Two equal pieces of this kind close round a connection between two links of a robot arm and draw their round flanges together, face to face. Each flange ends in a lip 94 mm across and 1.6 mm thick at the tip, whose back slopes at 20° to the joint face down to a neck 87 mm across; there are 12 mm along the axis between the shoulders behind the lips, and a flat cover ring must seat round the closed pair at 115.4 mm diameter. The faces must stay shut under 190 Nm of bending, a customer must be able to open the connection from outside with a hand key, and we need 35,000 pieces a year.

The two pieces have to turn a tangential pull into an axial squeeze, so each is half a ring with a V-groove that bears on the sloping backs. The groove's root is 0.4 mm clear of the lip tips and the halves stay 2 mm apart, so the wedge always acts.

Each half takes one M5 screw and offers the thread for the other. At 4 Nm a screw pulls about 4.5 kN. Round the ring that makes 2π x 4.5 = 28 kN radially, and about 26 kN axially with friction of 0.15. That is about 90 N per mm of lip, against 30 N per mm from 190 Nm.

I choose 7075-T6 for the 11 mm thread and the thin metal round the screw. The piece is turned from an extruded half shell, 11.6 mm wide, then milled and tapped. The head sits in an 8.8 mm counterbore, which would leave a sliver under 0.6 mm at the outside; a 6 mm slot removes it.

The part in CadQuery (millimetres):

```python
"""Large clamp half."""

import math
import cadquery as cq

LEAD = 0.3  # lead-in chamfer
PITCH = {2: 0.4, 3: 0.5, 4: 0.7, 5: 0.8, 6: 1, 7.3: 1, 8: 1.25}  # 7.3 takes an M6 wire insert
CLEARANCE = {2: 2.2, 3: 3.4, 4: 4.5, 5: 5.5, 6: 6.6, 8: 8.5}
BAND_T = 1.3
LIP_T, FLANK = 1.6, math.tan(math.radians(20))
CLAMP_W, CLAMP_GAP, CLAMP_SEAT, CLAMP_BORE, CLAMP_SLOT = 11.6, 2, 5, 8.8, 6
CLAMP_THREAD = 11

# The radii of a clamped connection under a band of radius r.
r = 59
screw, lip, neck = r - 6.5, r - 12, r - 15.5


def tap_drill_depth(d, deep):
    return deep + 2 * PITCH[d]


def groove(radius):
    """Half width of the V-groove at a radius."""
    return LIP_T + (lip - radius) * FLANK


# The clamp's ring. Its V-groove bears on the backs of both lips and clears their tips.
inner, root, outer, side = neck + 0.5, lip + 0.4, r - BAND_T, CLAMP_W / 2
ring = (
    cq.Workplane("XZ")
    .polyline([
        (inner, -side + LEAD), (inner + LEAD, -side),
        (outer - LEAD, -side), (outer, -side + LEAD),
        (outer, side - LEAD), (outer - LEAD, side),
        (inner + LEAD, side), (inner, side - LEAD),
        (inner, groove(inner)), (root, groove(root)),
        (root, -groove(root)), (inner, -groove(inner)),
    ])
    .close()
    .revolve(360, (0, 0), (0, 1))
)

gap_face = cq.Workplane("YZ", origin=(CLAMP_GAP / 2, 0, 0))
seat = cq.Workplane("YZ", origin=(CLAMP_SEAT, 0, 0))

half = (
    ring
    .intersect(gap_face.rect(3 * r, 3 * r).extrude(2 * r))
    .cut(seat.center(screw, 0).circle(CLEARANCE[5] / 2).extrude(-CLAMP_SEAT))
    .cut(seat.center(screw, 0).circle(CLAMP_BORE / 2).extrude(r))
    .cut(seat.center(r, 0).slot2D(2 * (r - screw) + CLAMP_SLOT, CLAMP_SLOT).extrude(r))
    .cut(gap_face.center(-screw, 0).circle(5 / 2).extrude(CLAMP_THREAD))
    .cut(gap_face.center(-screw, 0).circle((5 - PITCH[5]) / 2).extrude(tap_drill_depth(5, CLAMP_THREAD)))
)

result = half
```
